Toothed pulley for a linear axis. The same part drives at one end and idles at the other. Positions are from its mid-width, in mm.

- Belt: 50 wide, round teeth of 5 pitch, 2.06 high. One turn must move it 165.
- Bearings: 45 bore, 16 wide, pressed on, inner faces at ±35.
- Separate belt guide rings fill the space from ±26 to ±35 and butt against the ends of the teeth.
- The motor coupling expands in a 23 H7 bore, 30 deep, and may come from either end.
- Covers may stand at ±57.
- Torque 34.1 N m, belt pull up to 3,900 N, 1,818 rpm.
- Bare metal in dusty air, no oil.
- 2,000 a year.

165 mm a turn at 5 mm pitch means 33 teeth. The part is turned from stainless 303, which machines freely and needs no coating on its journals or coupling bores.

The toothed face is 52 wide, 1 mm more than the belt on each side. The grooves are milled, 2.16 deep, which leaves 0.1 under the belt's teeth. Their bottoms lie at 23.5 mm radius and the journals at 22.5, so the cutter runs out over the journals without touching them.

The journals are ground to 45.01 for a press fit. A shallow relief beside the teeth lets the wheel run out. Both ends have the 23 mm bore, joined by a 22 mm hole that takes weight out of a part that must speed up quickly. Torque is no problem: 34.1 N m puts about 2 MPa in the journal. At 112 long, each end stays 1 mm inside the covers.

CAD program (CadQuery, mm):

```python
"""Pulley."""

import math
import cadquery as cq

EDGE_BREAK = 0.5
BELT_PITCH = 5
BELT_LAND = 0.57
TEETH = 33
PITCH_R = TEETH * BELT_PITCH / (2 * math.pi)
BEARING_BORE = 45
PULLEY_L, PULLEY_FACE = 112, 52
PULLEY_D = 2 * (PITCH_R - BELT_LAND)
JOURNAL_D = BEARING_BORE + 0.01  # k5
HUB_BORE, HUB_DEPTH, PULLEY_HOLE = 23, 30, 22  # H7, for the coupling's expanding hub
RELIEF_W, RELIEF_DEPTH = 2, 0.3
GAP_W, GAP_DEPTH, TIP_R = 25.4 / 8, 2.16, 0.48  # round HTD 5M groove with rounded tips, 0.1 clear of the belt's tooth


def turned(outline):
    """A solid of revolution about z from (radius, z) corners."""
    return cq.Workplane("XZ").polyline(outline).close().revolve(360, (0, 0), (0, 1))


def gap_centres():
    """Centres of a groove's round, and of the tip radius on its +y side that joins it to the rim."""
    round_at, tip_at, apart = PULLEY_D / 2 - GAP_DEPTH + GAP_W / 2, PULLEY_D / 2 - TIP_R, GAP_W / 2 + TIP_R
    along = (round_at**2 + tip_at**2 - apart**2) / (2 * round_at)
    return cq.Vector(round_at, 0), cq.Vector(along, math.sqrt(tip_at**2 - along**2))


def spun(x, y, pitches):
    """The point (x, y) turned about z by a number of belt pitches."""
    a = 2 * math.pi * pitches / TEETH
    return x * math.cos(a) - y * math.sin(a), x * math.sin(a) + y * math.cos(a)


end, face, journal, tip = PULLEY_L / 2, PULLEY_FACE / 2, JOURNAL_D / 2, PULLEY_D / 2
half = [(PULLEY_HOLE / 2, end - HUB_DEPTH), (HUB_BORE / 2, end - HUB_DEPTH), (HUB_BORE / 2, end - EDGE_BREAK), (HUB_BORE / 2 + EDGE_BREAK, end),
        (journal - 0.6, end), (journal, end - 1.5), (journal, face + RELIEF_W), (journal - RELIEF_DEPTH, face + RELIEF_W), (journal - RELIEF_DEPTH, face)]
round_at, tip_at = gap_centres()
flank, rim = tip_at + (round_at - tip_at).normalized() * TIP_R, tip_at.normalized() * tip
bend = tip_at + (flank + rim - tip_at * 2).normalized() * TIP_R  # middle of the tip radius

profile = cq.Workplane("XY", origin=(0, 0, -face)).moveTo(rim.x, -rim.y)
for k in range(TEETH):  # one groove, its two tip radii and the land beside it
    profile = (
        profile
        .threePointArc(spun(bend.x, -bend.y, k), spun(flank.x, -flank.y, k))
        .threePointArc(spun(tip - GAP_DEPTH, 0, k), spun(flank.x, flank.y, k))
        .threePointArc(spun(bend.x, bend.y, k), spun(rim.x, rim.y, k))
        .threePointArc(spun(tip, 0, k + 0.5), spun(rim.x, -rim.y, k + 1))
    )
toothed = profile.close().moveTo(0, 0).circle(PULLEY_HOLE / 2).extrude(PULLEY_FACE)
pulley = toothed.union(turned(half + [(r, -z) for r, z in reversed(half)]))

result = pulley
```
